A child with weak trunk control sits in a hard plastic shell; this part makes it a seat. Datum: the line where the front and rear slopes of the shell's underside would meet, 2.2 mm below its rounded bottom.

The shell's inner faces stand 110 mm to each side at the datum, lean in 4° upward and open 12° to the front. Its back is 87 mm behind, and its 5 mm floor rises 13° to front and rear, ending 144 mm ahead. A steel strap, 50 × 4 mm, lies along the middle of floor and back. Allow 0.5 mm for a cloth border in the shell, and 0.8 mm for a cover on all your faces.

The child, up to 20 kg, sits astride. Keep at least 165 mm clear between the pads at the hips (80 mm up) and 150 mm at the chest (215 mm up). Part the knees by 55 mm or more and stop the pelvis sliding forward. Handlebar grips sweep over the front, so stay below 120 mm there. 400 a year.

Saddle, pommel and side pads are one piece of polyurethane cushion foam, 50 kg/m³, foamed in a shut mould. One piece has no seams under the child, and its pads can't shift against one another.

The side pads are about 9 mm thick and the back 12 mm. Under the cover that leaves some 185 mm at the hips and 166 mm at the chest, measured above the datum. The pads' inner edges are rolled to about 8 mm radius, since arms and ribs rest on them.

The saddle is part of a long egg shape, 150 mm across, tilted up 13° toward the front, so the child's weight settles back. The pommel is an upright rounded disc, 84 mm in diameter and 62 mm thick, centred 125 mm ahead and 71 mm up. It parts the knees, meets the pelvis with its thick, rounded edge and ends at 113 mm. An 18.8 mm blend joins it to the saddle, so the cover can follow.

Underneath, a shallow channel makes room for the steel strap.

The model, in FreeCAD:

```python
"""Liner."""

import math
import FreeCAD as App
import Part
from FreeCAD import Vector

def tan(a): return math.tan(math.radians(a))


KEEL_SLOPE = 13
KEEL_R = 85
BACK_X = 92
BACK_R = 80
SEAT_HALF = 115
FLARE = 12
WALL_LEAN = -4
BILGE_R = 74
SHELL_T = 5
BORDER_T = 0.5
CLOTH_T = 0.8
PAD_T = 10
PAD_R = 9
PAD_PROUD = 4
BACK_PAD = 4
BUCKET = [(-400, 400 * tan(KEEL_SLOPE), 0), (0, 0, KEEL_R), (BACK_X, BACK_X * tan(KEEL_SLOPE), BACK_R), (BACK_X, 170, 150), (126, 265, 100), (120, 360, 0), (-400, 360, 0)]
RIM = [(150, -20, 0), (150, 222, 0), (55, 254, 140), (-11, 253, 26), (-35, 213, 28), (20, 153, 22), (-74, 130, 26), (-77, 84, 55), (-42, 48, 16)]
PAD_SIDE = RIM + [(-42, -20, 0)]
SPINE_T, SPINE_W, SPINE_NOSE, SPINE_NOSE_R, SPINE_TOP, SPINE_TOP_R = 4, 50, 130, 12, 140, 6  # a steel strap inside the shell, from the pommel to the small of the back
SADDLE_HALF, SADDLE_R, SADDLE_AT = 150, 76, (-10, 0, -11)
POMMEL_HALF, POMMEL_R, POMMEL_AT, POMMEL_BLEND = 32, 43, (-125, 0, 71), 18


def rounded(corners, grow, half):
    """The side outline with its corners rounded, larger by grow, extruded by half to each side."""
    points = [Vector(x, 0, z) for x, z, _ in corners]
    bends = []
    for i, (x, z, radius) in enumerate(corners):
        corner = points[i]
        back = (points[i - 1] - corner).normalize()
        ahead = (points[(i + 1) % len(points)] - corner).normalize()
        half_angle = back.getAngle(ahead) / 2
        reach = radius / math.tan(half_angle)
        middle = (back + ahead).normalize() * (radius / math.sin(half_angle) - radius)
        bends.append((corner + back * reach, corner + middle, corner + ahead * reach))

    edges = []
    for i, (start, middle, end) in enumerate(bends):
        edges.append(Part.LineSegment(bends[i - 1][2], start).toShape())
        if corners[i][2]:
            edges.append(Part.Arc(start, middle, end).toShape())
    outline = Part.Face(Part.Wire(edges)).makeOffset2D(grow, 2)
    return outline.translated(Vector(0, -half, 0)).extrude(Vector(0, 2 * half, 0))


def below(point, normal):
    """A block that fills the space under a plane."""
    block = Part.makeBox(2000, 2000, 1000, Vector(-1000, -1000, -1000))
    block.Placement = App.Placement(point, App.Rotation(Vector(0, 0, 1), normal))
    return block


def bucket(inset):
    """All that lies within the shell's outer face, set in by inset."""
    part = rounded(BUCKET, -inset, 2 * SEAT_HALF)
    for side in (-1, 1):
        normal = Vector(tan(FLARE), side, -tan(WALL_LEAN)).normalize()
        part = part.common(below(Vector(0, side * SEAT_HALF, 0) - normal * inset, normal))
    # the bilges, but not the mouth at the front and top
    box = part.BoundBox
    bilges = []
    for edge in part.Edges:
        center = edge.CenterOfMass
        if abs(center.y) > 1 and center.x > box.XMin + 1 and center.z < box.ZMax - 1:
            bilges.append(edge)
    return part.makeFillet(BILGE_R - inset, bilges)


def along_spine(inset, grow):
    """What lies over the seat spine's outline, larger by grow, from outside the shell to inset."""
    width = SPINE_W + 2 * grow
    spine = Part.makeBox(
        2 * (BACK_X + SPINE_TOP), width, 4 * SPINE_TOP,
        Vector(-SPINE_NOSE - grow, -width / 2, -2 * SPINE_TOP),
    )
    upright = [e for e in spine.Edges if abs(e.Vertexes[0].Z - e.Vertexes[1].Z) > 1]
    spine = spine.makeFillet(SPINE_NOSE_R + grow, upright)
    spine = spine.rotated(Vector(0, 0, 0), Vector(0, 1, 0), KEEL_SLOPE)
    spine = spine.common(below(Vector(0, 0, SPINE_TOP + grow), Vector(0, 0, 1)))
    top = max(spine.Faces, key=lambda f: f.CenterOfMass.z)
    spine = spine.makeFillet(SPINE_TOP_R + grow, top.Edges)
    return spine.cut(rounded(BUCKET, -inset, SPINE_W))


def padding(inset):
    """Walls with a rolled edge, saddle and pommel, set in by inset from the cover's face."""
    length = SADDLE_HALF - inset
    ellipse = Part.Ellipse(Vector(length, 0, 0), Vector(0, 0, SADDLE_R - inset), Vector(0, 0, 0))
    arc = Part.ArcOfEllipse(ellipse, math.pi, 2 * math.pi).toShape()
    axis = Part.LineSegment(Vector(length, 0, 0), Vector(-length, 0, 0)).toShape()
    cushion = Part.Face(Part.Wire([arc, axis])).revolve(Vector(0, 0, 0), Vector(1, 0, 0), 360)
    cushion = cushion.translated(Vector(*SADDLE_AT))
    cushion = cushion.rotated(Vector(0, 0, 0), Vector(0, 1, 0), KEEL_SLOPE)

    flatten = App.Matrix(
        1, 0, 0, 0,
        0, 1, 0, 0,
        0, 0, (POMMEL_HALF - inset) / (POMMEL_R - inset), 0,
        0, 0, 0, 1,
    )
    pommel = Part.makeSphere(POMMEL_R - inset).transformGeometry(flatten)
    pommel = pommel.rotated(Vector(0, 0, 0), Vector(1, 0, 0), -90)
    pommel = pommel.rotated(Vector(0, 0, 0), Vector(0, 1, 0), -90)
    pommel = pommel.translated(Vector(*POMMEL_AT))

    # the blend runs round the foot of the pommel
    saddle = cushion.fuse(pommel)
    foot = [e for e in saddle.Edges if not e.Degenerated and 0 < e.CenterOfMass.z < POMMEL_AT[2]]
    saddle = saddle.makeFillet(POMMEL_BLEND + inset, foot)

    block = rounded(PAD_SIDE, PAD_PROUD - inset, 140)
    room = bucket(SHELL_T + BORDER_T + PAD_T - inset).translated(Vector(-BACK_PAD, 0, 0))
    skins = [block.Shells[0], room.Shells[0]]

    def on_rim(edge):
        """Whether an edge lies where the room breaks through the block's skin."""
        middle = Part.Vertex(edge.valueAt((edge.FirstParameter + edge.LastParameter) / 2))
        return all(middle.distToShape(skin)[0] < 0.01 for skin in skins)

    walls = block.cut(room)
    walls = walls.makeFillet(PAD_R - inset, [e for e in walls.Edges if on_rim(e)])
    return walls.fuse(saddle)


def hollow(inset):
    """The room that shell, border and spine leave for the padding."""
    return bucket(SHELL_T + BORDER_T + inset).cut(along_spine(SHELL_T + SPINE_T + inset, 2 + inset))


def pad(inset):
    return padding(inset).common(hollow(inset))


result = pad(CLOTH_T)
Part.show(result)
```
